In the head of a drill press, two 6004 bearings (20 x 42 x 12 mm) carry the sleeve that drives the spindle. A part is needed between their outer rings.
- The housing's bore is 42.01 mm. Two circlips in it, 30 mm apart, shut in both bearings.
- The inner rings are clamped on the sleeve with a ground spacer, 6 mm high, between them.
- The outer rings' faces reach inward to 35 mm across, where the seals begin.
- At assembly, both bearings and this part are already on the sleeve. The fitter pushes on the upper outer ring, and the push must reach the lower one without passing through the balls.
- In use it stands still and carries only light axial load.
- Yearly need: 5,000.

The fitter's push has to go from one outer ring to the other, so the part is a plain ring between them. Without it, the lower bearing would be driven into the housing through its balls.

Its height is 6 mm, which fills the 30 mm between the circlips with the two bearings: 12 + 6 + 12. The faces are ground in one load with the spacer of the inner rings, so that both gaps are equal and the balls aren't strained.

The outside is 41.7 mm. With 0.3 mm of play in the bore it slides in freely, and the bearings alone do the centring. The 37 mm bore stays 1 mm clear of the seals all round.

I take drawn tube of S235, skim it, bore it and part it off. From solid bar, (37 / 41.7)² = 79% of the section would become chips. The load asks for nothing stronger.

The part in build123d (millimetres):

```python
"""Outer spacer."""

from build123d import *

SLEEVE_SPACER = 6
OUTER_SPACER = (37, 41.7)  # bore and outside; it takes the lower outer ring into the head, past the balls
CUT = Mode.SUBTRACT


def barrel(d, start, end, mode=Mode.ADD):
    way = Vector(end) - Vector(start)
    with Locations(Plane(start, z_dir=way)):
        Cylinder(d / 2, way.length, align=(Align.CENTER, Align.CENTER, Align.MIN), mode=mode)


def post(d, zs, at=(0, 0), mode=Mode.ADD):
    barrel(d, (*at, zs[0]), (*at, zs[1]), mode)


def make_ring(bore, d, height):
    with BuildPart() as ring:
        post(d, (0, height))
        post(bore, (0, height), mode=CUT)
    return ring.part


result = make_ring(*OUTER_SPACER, SLEEVE_SPACER)
```
